A solenoid plunger moves 3.1 mm down in a breaker, and this piece passes the blow on, first to a trip lever and then to the contact arm. Measured down from the plunger's underside at rest, it runs down inside a spring of 2.1 mm bore and then through a 2 mm hole from 8.5 to 10.8 mm. The trip lever's pad has its top at 12.3 mm and begins 1.4 mm to one side of the axis. The closed contact arm, 2 mm thick, lies at about 17.5 mm on the axis. In the plunger is a blind hole 1.74 mm wide and 3.5 mm deep. Expect about 7 N at the trip point and sharper blows in large faults. We use 1,000,000 a year.

Two targets at different depths call for a stepped rod. The striker is moulded in PBT-GF30, which is light, insulates and keeps its size in warmth.

A 1.8 mm shaft runs through the 2 mm hole with 0.1 mm clearance all round and presses 3.5 mm into the plunger. Its tip is chamfered for that. Since the flange cannot pass the hole, the striker goes in from below.

The flange is 5.6 mm wide and 1 mm thick. It reaches 1.4 mm over the pad and meets it after 0.4 mm of travel. Below it the hammer is 2.2 mm wide, so it passes the pad with 0.3 mm to spare. It ends at 15.9 mm and meets the arm after about 1.6 mm, half way through the stroke, when the lever has already moved. At 7 N the shaft carries under 3 MPa in plain compression. But the pad takes the push on one side, at most 2.8 mm off the axis at the flange's rim. That bends the shaft with up to 19.6 N mm, which on its section modulus of 0.57 mm³ adds 34 MPa. The 37 MPa together are under a third of the roughly 130 MPa at which PBT-GF30 breaks at room temperature; the blows of large faults are to be tested.

The part in OpenSCAD (millimetres):

```openscad
// Striker. Its flange turns the trip lever; half way through the stroke its hammer knocks the contact arm open.

$fn = 96;

PLAY = 0.1;
YOKE_T = 1.2;
CORE_L = 6.5;
STROKE = 3.1;
STRIKER_D = 1.8;
STRIKER_GRIP = 3.5;
FLANGE = [5.6, 1];  // diameter, thickness
HAMMER = [2.2, 4];  // diameter, length

r = STRIKER_D / 2;
flange = FLANGE[0] / 2;
hammer = HAMMER[0] / 2;
top = -STROKE - CORE_L - YOKE_T - PLAY;
low = top - FLANGE[1];

module turned(profile) {
    rotate_extrude() polygon(profile);
}

turned([
    [0, low - HAMMER[1]], [hammer, low - HAMMER[1]], [hammer, low],
    [flange, low], [flange, top], [r, top],
    [r, STRIKER_GRIP - 0.3], [r - 0.3, STRIKER_GRIP], [0, STRIKER_GRIP]
]);
```
